Both ends of a rover's upper arm need a piece that joins a carbon tube to a joint actuator set across it. Take the joint's axis as x and its parting plane as x = 0. The actuator's end is 74.5 mm across and 11 long, with eight M3 threads round it at x = 5.5, and a 54.5 mm boss reaches to x = 22. A cover ring of 81 mm bore and 84 outside hides the joint up to x = 10 and must turn freely. The tube is oval, 56 × 36 mm with a 1.5 mm wall, its narrow side along x. It starts 70 mm from the joint's axis, with its centre at x = 32. Flat cables run from the boss into the tube. The joint's peak is 30 Nm, and four pieces are needed a year.

Screws would crush or split a 1.5 mm carbon wall, so the tube is bonded onto an oval spigot. It is 25 mm long, with 0.1 mm for epoxy all round, which also keeps carbon and aluminium apart. That gives about 3,400 mm² of bond, and 30 Nm loads it with about 1 MPa of shear.

The actuator needs a true bore and countersinks, so the piece is milled from 6061-T6. A 74.55 mm seat takes the actuator and six flush M3 screws. Outside, the body flows from a dome over the joint into the tube's oval, without a step. Round the ring's seat all that lies below x = 10 is cut away to 54 mm radius, so the ring turns freely.

It is hollowed from seat and spigot: an undercut dome with 2.2 mm of wall at its middle, and an oval way for the cables that leaves the spigot 1.5 mm thick.

The model, in build123d:

```python
"""Arm knuckle."""

import math
from functools import cache
from build123d import *

GLUE_GAP = 0.2
PLAY = 0.05
UPPER_L = 410
LARGE = (74.5, 81, 83)
COLLAR_L, RING_HALF, JOINT_GAP, ARM_SCREW_AT, RING_ROOM, SEAT_LEDGE = 11, 10, 0.4, 5.5, 4.2, 2.5
THROAT_D = LARGE[0] - 2 * SEAT_LEDGE
KNUCKLE = [(0, 16, 36, 38, 41.5), (18, 19, 33, 28, 39.5), (38, 26, 25, 20, 33), (55, 31, 19.5, 18.2, 29.2), (70, 32, 18, 18, 28)]
ARM_TUBE_T = 1.5
ARM_TUBE_LAP = 25
ARM_SPIGOT_T = 1.5
KNUCKLE_RELIEF = 54
KNUCKLE_DOME = (23, 26, 23.8)
UNDERCUT_D = 78
UNDERCUT_FROM = 13
KNUCKLE_WAY_FROM = 21
CLEAR = {2: 2.4, 2.5: 2.9, 3: 3.4, 4: 4.5, 5: 5.5}  # ISO 273 clearance holes
LEAD_IN = 0.5
UP = (0, 0, 1)
TO_RIGHT = Rot(0, 90, 0)


def sin(angle):
    return math.sin(math.radians(angle))


def cos(angle):
    return math.cos(math.radians(angle))


def spot(at, out=UP):
    """The place of a screw or hole; its z points out of the work."""
    return Plane(at, z_dir=out).location


def radial(count, r, z, start=0):
    return [spot((r * cos(a), r * sin(a), z), (cos(a), sin(a), 0)) for a in (start + 360 * k / count for k in range(count))]


def lifted(spots, height):
    return [s * Pos(0, 0, height) for s in spots]


def holes(spots, d, depth):
    """Holes into the work, or out of it where depth is negative."""
    with Locations(*lifted(spots, -depth / 2)):
        Cylinder(d / 2, abs(depth), mode=Mode.SUBTRACT)


def outline(corners, plane=Plane.XY):
    """A polygon; a third number rounds that corner."""
    with BuildSketch(plane) as sketch:
        turn = sum(a[0] * b[1] - a[1] * b[0] for a, b in zip(corners, [*corners[1:], corners[0]]))
        Polygon(*[c[:2] for c in (corners if turn > 0 else corners[::-1])], align=None)
        for corner in corners:
            if len(corner) > 2:
                fillet(sketch.vertices().sort_by_distance((*corner[:2], 0))[0], corner[2])
    return sketch.sketch


def half_section(corners):
    """The section of a round piece from (diameter, z) corners; a third number chamfers that corner."""
    points = [Vector(c[0] / 2, c[1]) for c in corners]
    cut = []
    for k, (corner, p) in enumerate(zip(corners, points)):
        cut += [p + (points[(k + n) % len(points)] - p).normalized() * corner[2] for n in (-1, 1)] if len(corner) > 2 else [p]
    return outline([(p.X, p.Y) for p in cut], Plane.XZ)


def ring_section(bore, d, z0, z1):
    return half_section([(bore, z0), (d, z0), (d, z1), (bore, z1)])


SUNK_D = {2: 4.48, 3: 6.72}  # ISO 10642


@cache
def make_round(bore, d, z0, z1):
    """A plain ring or disc: here the cover ring's seat and the undercut."""
    with BuildPart() as ring:
        revolve(ring_section(bore, d, z0, z1), Axis.Z)
    return ring.part


def egg(plane, below, above, half):
    """Two half ellipses: below reaches along x."""
    with BuildSketch(plane) as sketch:
        with BuildLine():
            EllipticalCenterArc((0, 0), below, half, start_angle=-90, arc_size=180)
            EllipticalCenterArc((0, 0), above, half, start_angle=90, arc_size=180)
        make_face()
    return sketch.sketch


def actuator_screws(size, r, pairs=(90,)):
    """Four on a small actuator. A large one has eight holes and takes six screws: of the two further pairs, the one that a driver reaches."""
    return radial(4, r, ARM_SCREW_AT, 45) + [s for start in pairs if size == LARGE for s in radial(2, r, ARM_SCREW_AT, start)]


@cache
def collar_room(size, pair):
    """What the actuator, its countersunk screws and the joint ring take out of that end."""
    bore, seat = size[0] + PLAY, size[1]
    with BuildPart() as room:
        revolve(half_section([(0, 0), (bore + 1, 0), (bore + 1, JOINT_GAP), (bore, JOINT_GAP + LEAD_IN), (bore, COLLAR_L), (0, COLLAR_L)]), Axis.Z)
        revolve(ring_section(seat, seat + 2 * RING_ROOM, -RING_HALF, RING_HALF), Axis.Z)
        with Locations(*actuator_screws(size, seat / 2 - 0.25, [pair])):
            add(countersink())
    return room.part


@cache
def countersink():
    with BuildPart() as tool:
        revolve(half_section([(0, -5), (CLEAR[3], -5), (CLEAR[3], (CLEAR[3] - SUNK_D[3]) / 2), (SUNK_D[3], 0), (SUNK_D[3], 2), (0, 2)]), Axis.Z)
    return tool.part


def link_section(z, x, *sizes):
    return egg(Plane((x, 0, z)), *sizes)


def tube_section(z, inside=0):
    """The upper arm's oval, or one that lies so far within it."""
    _, x, thick, _, wide = KNUCKLE[-1]
    with BuildSketch(Plane((x, 0, z))) as oval:
        Ellipse(thick - inside, wide - inside)
    return oval.sketch


def milled_skin(rows, end, frame, relief):
    """A link flows from its sections into a dome over the actuator; the joint ring's seat stands on a flat."""
    seat, away = LARGE[1], 1 if end is rows[0] else -1
    with BuildSketch(Plane.XY.offset(end[0])) as half:
        add(link_section(0, *end[1:]))
        Rectangle(2 * seat, seat, align=(Align.CENTER, Align.MAX), mode=Mode.SUBTRACT)
    with BuildPart() as skin:
        loft([link_section(*row) for row in rows])
        revolve(half.sketch, Axis((0, 0, end[0]), (-away, 0, 0)), 180)
        holes([frame * Pos(0, 0, RING_HALF)], 2 * relief, relief)
        add(frame * make_round(0, seat, JOINT_GAP, RING_HALF))
    return skin.part


@cache
def knuckle_skin():
    with BuildPart() as skin:
        add(milled_skin(KNUCKLE, KNUCKLE[0], TO_RIGHT, KNUCKLE_RELIEF))
        extrude(link_section(*KNUCKLE[-1]), ARM_TUBE_LAP)
    return skin.part


def dome_room(undercut, straight, rise):
    r = THROAT_D / 2
    with BuildPart() as room:
        with BuildSketch(Plane.YZ):
            with BuildLine():
                Polyline((0, straight + rise), (0, 0), (r, 0), (r, straight))
                EllipticalCenterArc((0, straight), r, rise, start_angle=0, arc_size=90)
            make_face()
        revolve(axis=Axis.Z)
        add(make_round(0, UNDERCUT_D, UNDERCUT_FROM, undercut))
    return room.part


@cache
def make_knuckle():
    """One at each end of the upper arm. Its oval spigot is bonded into the tube with epoxy, at about 1 MPa under the peak torque."""
    end = KNUCKLE[-1][0]
    with BuildPart() as link:
        add(knuckle_skin())
        extrude(tube_section(end, -1), ARM_TUBE_LAP, mode=Mode.SUBTRACT)
        extrude(tube_section(end, ARM_TUBE_T + GLUE_GAP / 2), ARM_TUBE_LAP)
        chamfer(link.edges().group_by(Axis.Z)[-1], LEAD_IN)
        extrude(tube_section(KNUCKLE_WAY_FROM, ARM_TUBE_T + GLUE_GAP / 2 + ARM_SPIGOT_T), UPPER_L, mode=Mode.SUBTRACT)
        add([TO_RIGHT * room for room in (collar_room(LARGE, 90), dome_room(*KNUCKLE_DOME))], mode=Mode.SUBTRACT)
    return link.part


result = make_knuckle()
```
